A monitoring module slides into a bay 47.6 mm wide and 40.7 high and stops against a lance 321 mm behind its front face. Weld feet on the bay's floor reach to 0.1 mm below the module. From the module's face, middle and underside, this part carries:
- a circuit board with its underside at z 8, on M3 screws at y 40 and 300 (x -6.5 and 11.5) and y 170 (x 2.5);
- the board's jack, 31 x 25.4, showing through the front at x 2.5 from z 9.6 up;
- a spring latch on the left at z 17, riveted at y 48 and 57, its leaf 2.4 mm inside the module's side; its catch, 18 high, works out through that side from y 13 to 24, and the leaf needs 8.2 mm to bend;
- a handle on 2.2 mm screws at x ±16.8, z 4.9.

10,000 a year.

An open channel with a front face holds everything and lets the board be dropped in from above. It is 1 mm galvanised steel, 47 wide and 40 high, stamped and bent.

With only 0.1 mm over the weld feet, a square rear edge would catch on them. The floor's last 8 mm is therefore turned up by 12° as a skid, and its tip meets the stop. The sides end just before it, with their upper rear corners bevelled 10 x 3 to enter under the lid.

The latch's leaf must stand 2.4 mm in from the side. A land embossed 1.4 mm inward from the 1 mm sheet gives that without a spacer. A 14 x 20 window lets the catch out, and a notch in the face lets the leaf move.

Five 4.2 mm holes take pressed standoffs. The jack's opening is 0.3 mm larger all round.

CAD program (FreeCAD, mm):

```python
"""Monitor carrier."""

import FreeCAD as App
import Part
from FreeCAD import Vector
from math import cos, radians, sin, tan

T = 1
SIDES = (-1, 1)
STANDOFF_D, STANDOFF_H = 4.2, 8
UNIT_H = 40
PLAY = 0.3
LEAD_L, LEAD_H = 10, 3  # bevel at a unit's rear edges
LEAF_T = 0.6
LEAF_W = 12
LEAF_R = 2.4
LEAF_HOLES = (48, 57)
CATCH_Y = (13, 15, 24)
CATCH_W = LEAF_W + 2 * (LEAF_R + LEAF_T)
SEAT_Y, SEAT_W = (CATCH_Y[0] - 1, CATCH_Y[2] + 2), CATCH_W + 2
CHANNEL = 8.2  # room for the leaf to bend
MON_W, MON_L, MON_LATCH = 47, 324, 17
MON_STOP = MON_L - 3
SKID_L, SKID_RISE = 8, 12  # the carrier's floor is turned up at its rear, and rides over the feet of the bay's walls
CARD_X = 2.5
CARD_T = 1.6
CARD_SCREWS = [(CARD_X + s * 9, y) for y, s in ((40, -1), (40, 1), (170, 0), (300, -1), (300, 1))]
JACK_W = 31
JACK_H = 25.4
JACK_Z = STANDOFF_H + CARD_T
BAIL_W = 38
BAIL_BAR = 4.4
BAIL_Z = 4.9
BAIL_SCREWS = [s * (BAIL_W - BAIL_BAR) / 2 for s in SIDES]


def about(middle, size):
    return middle - size / 2, middle + size / 2


def block(x, y, z):
    """A box between three pairs of limits."""
    size = [b - a for a, b in (x, y, z)]
    return Part.makeBox(*size, Vector(x[0], y[0], z[0]))


def profile(points, width):
    """A side profile of (y, z) points, extruded across the middle of the unit."""
    corners = [Vector(-width / 2, y, z) for y, z in points]
    return Part.Face(Part.makePolygon(corners + corners[:1])).extrude(Vector(width, 0, 0))


def edge_at(shape, x, y, z):
    """The edge whose middle is nearest to a point."""
    return min(shape.Edges, key=lambda e: e.CenterOfMass.distanceToPoint(Vector(x, y, z)))


def lead_in(end, z, width):
    """The wedge that a bevel takes off a unit's upper rear edge."""
    return profile([(end - LEAD_L, z), (end, z - LEAD_H), (end, z)], width)


LAND_L, LAND_W = 17, 8  # seat of the latch

left, knee = -MON_W / 2, MON_STOP - SKID_L
rise = radians(SKID_RISE)
tip, end = MON_STOP - T / 2 * sin(rise), knee - 2 * T
tip_z = T / 2 + (tip - knee) * tan(rise)
miter = T / 2 * tan(rise / 2)


def trough(width, z, r):
    """A block with its two long lower edges rounded."""
    body = block(about(0, width), (2.5, end), (z, UNIT_H))
    return body.makeFillet(r, [edge_at(body, s * width / 2, (2.5 + end) / 2, z) for s in SIDES])


# side walls, folded up from the floor
walls = trough(MON_W, 0, 2 * T).cut(trough(MON_W - 2 * T, T, T))

# floor, with the front folded up and the skid at the rear
floor = profile(
    [
        (0, 0),
        (knee + miter, 0),
        (tip + T / 2 * sin(rise), tip_z - T / 2 * cos(rise)),
        (tip - T / 2 * sin(rise), tip_z + T / 2 * cos(rise)),
        (knee - miter, T),
        (T, T),
        (T, UNIT_H),
        (0, UNIT_H),
    ],
    MON_W - 5,
)
for y, z, r in ((0, 0, 2 * T), (T, T, T), (knee + miter, 0, 2 * T), (knee - miter, T, T)):
    floor = floor.makeFillet(r, [edge_at(floor, 0, y, z)])

carrier = walls.fuse(floor).fuse(block(about(0, MON_W), (0, T), (3, UNIT_H))).removeSplitter()
for cutter in (
    lead_in(end, UNIT_H, MON_W),
    block(about(CARD_X, JACK_W + 2 * PLAY), (0, T), (JACK_Z - PLAY, JACK_Z + JACK_H + PLAY)),
    block((left, left + CHANNEL + 0.4), (0, T), about(MON_LATCH, CATCH_W + 0.6)),
    block((left, left + T), SEAT_Y, about(MON_LATCH, SEAT_W)),
):
    carrier = carrier.cut(cutter)

# The body of the emboss: a round-ended top on walls of 45 degrees.
land_h = LEAF_R - T
land_x, land_r = left + T, LAND_W / 2
land_y = about(sum(LEAF_HOLES) / 2, LAND_L - LAND_W)


def land_face(y, section):
    """A section of the emboss across Y, from (x, z) points about its axis."""
    corners = [Vector(land_x + x, y, MON_LATCH + z) for x, z in section]
    return Part.Face(Part.makePolygon(corners + corners[:1]))


land = land_face(
    land_y[0],
    [(0, -land_r - land_h), (0, land_r + land_h), (land_h, land_r), (land_h, -land_r)],
).extrude(Vector(0, land_y[1] - land_y[0], 0))
for s, y in zip(SIDES, land_y):
    half = land_face(y, [(0, 0), (0, land_r + land_h), (land_h, land_r), (land_h, 0)])
    land = land.fuse(half.revolve(Vector(land_x, y, MON_LATCH), Vector(-s, 0, 0), 180))
land = land.removeSplitter()
carrier = carrier.fuse(land).cut(land.translated(Vector(-T, 0, 0)))

holes = [
    Part.makeCylinder(2.7 / 2, T, Vector(left + LEAF_R, y, MON_LATCH), Vector(-1, 0, 0))
    for y in LEAF_HOLES
]
holes += [Part.makeCylinder(2.4 / 2, T, Vector(x, 0, BAIL_Z), Vector(0, 1, 0)) for x in BAIL_SCREWS]
holes += [Part.makeCylinder(STANDOFF_D / 2, T, Vector(x, y, 0)) for x, y in CARD_SCREWS]
for hole in holes:
    carrier = carrier.cut(hole)

result = carrier.removeSplitter()
Part.show(result)
```
